Needed: the catch on a box door's skirt that a draw latch hooks over and pulls shut. 3,000 a year, outdoors.

Datum: the latch's pivot line on the box's side; y toward the door's front, z outward from the skirt's face.

- The skirt begins at y 10. Two M3 screws come through it from inside, at x ±3.25, y 15.5.
- The latch's hook has a round nose, radius 1, centred at y 22, z 1.1. It pulls toward the box with 250 N and must not slip outward under load.
- With the latch slack, a finger must be able to lift the hook off.
- The latch's fixed base ends at y 8.5. If someone presses the shut door, this part must stop on it after 0.5 mm.
- The hook's housing is 16 mm wide inside at y 24, and its roof there is 9 mm up.

The hook pulls close to the skirt, so a flat foot with one bent lip is enough. It is laser cut from 2 mm S355, folded and zinc plated. The lip reaches only 5.5 mm from the middle of the bend and would drop into the usual 12 mm V-die, which needs more than 6 mm, so a small tool must clamp the foot and wipe the lip up. The screw holes end about 1 mm short of the bend, and folding would pull them out of round, so they are drilled and tapped after it.

The lip rises at 60 degrees and leans toward the door's front. Under load its slope presses the hook toward the skirt, so the hook cannot ride off. It stands only about 6.4 mm high, which leaves a slack hook little to climb over.

The foot starts at y 9, 1 mm beyond the skirt's edge and 0.5 mm from the latch base, and so becomes the door's stop. At 14 mm wide the part has 1 mm on each side in the hook's housing.

The screw holes are tapped in the part itself, so nothing can be undone from outside; 2 mm gives four turns of M3 thread.

CAD program (FreeCAD, mm):

```python
"""Keeper. Its lip overhangs the hook: deeply while the lever is down, barely once the lever has tilted the hood."""

from math import cos, radians, sin, tan

import FreeCAD as App
import Part
from FreeCAD import Vector

DEPTH = 140
SHEET = 1
BEND_R = 1
SKIRT, DOOR_GAP = 18, 1.5
LEDGE_Z = DEPTH - SKIRT - DOOR_GAP
LATCH_Z = 112
HOOK_Y = 22
HOOK_Z = 1.1
HOOK_R = 1
KEEPER_W, KEEPER_T, KEEPER_RISE, KEEPER_LIP = 14, 2, 60, 5.7
KEEPER_SCREWS = [(x, 15.5) for x in (-3.25, 3.25)]
BASE_TOP, STOP_GAP = LEDGE_Z - LATCH_Z, 0.5  # pressed in, the door stops with the keeper's foot on the base


def folded(points, thickness=SHEET, radius=BEND_R):
    """The section of a bent sheet, from the corners of its middle line."""
    # three corners in the YZ plane, bent upwards at the middle one
    start, knee, end = [Vector(0, y, z) for y, z in points]
    along_1 = (knee - start).normalize()
    along_2 = (end - knee).normalize()
    up_1 = Vector(1, 0, 0).cross(along_1)
    up_2 = Vector(1, 0, 0).cross(along_2)
    up_mid = (up_1 + up_2).normalize()

    half = thickness / 2
    outer = radius + thickness
    setback = (radius + half) * tan(along_1.getAngle(along_2) / 2)
    centre = knee - along_1 * setback + up_1 * (radius + half)

    a, b = start - up_1 * half, centre - up_1 * outer
    c, d = centre - up_2 * outer, end - up_2 * half
    e, f = end + up_2 * half, centre - up_2 * radius
    g, h = centre - up_1 * radius, start + up_1 * half
    edges = [
        Part.LineSegment(a, b).toShape(),
        Part.Arc(b, centre - up_mid * outer, c).toShape(),
        Part.LineSegment(c, d).toShape(),
        Part.LineSegment(d, e).toShape(),
        Part.LineSegment(e, f).toShape(),
        Part.Arc(f, centre - up_mid * radius, g).toShape(),
        Part.LineSegment(g, h).toShape(),
        Part.LineSegment(h, a).toShape(),
    ]
    return Part.Face(Part.Wire(edges))


KEEPER_FOOT = BASE_TOP + STOP_GAP
KEEPER_KNEE = HOOK_Y - (HOOK_R + KEEPER_T / 2) / sin(radians(KEEPER_RISE)) - (HOOK_Z - KEEPER_T / 2) / tan(radians(KEEPER_RISE))

mid, rise = KEEPER_T / 2, radians(KEEPER_RISE)
section = folded([(KEEPER_FOOT, mid), (KEEPER_KNEE, mid), (KEEPER_KNEE + KEEPER_LIP * cos(rise), mid + KEEPER_LIP * sin(rise))], KEEPER_T, KEEPER_T)
keeper = section.translated(Vector(-KEEPER_W / 2, 0, 0)).extrude(Vector(KEEPER_W, 0, 0))
for x, y in KEEPER_SCREWS:
    keeper = keeper.cut(Part.makeCylinder(1.5, KEEPER_T + 2, Vector(x, y, -1)))

result = keeper
Part.show(result)
```
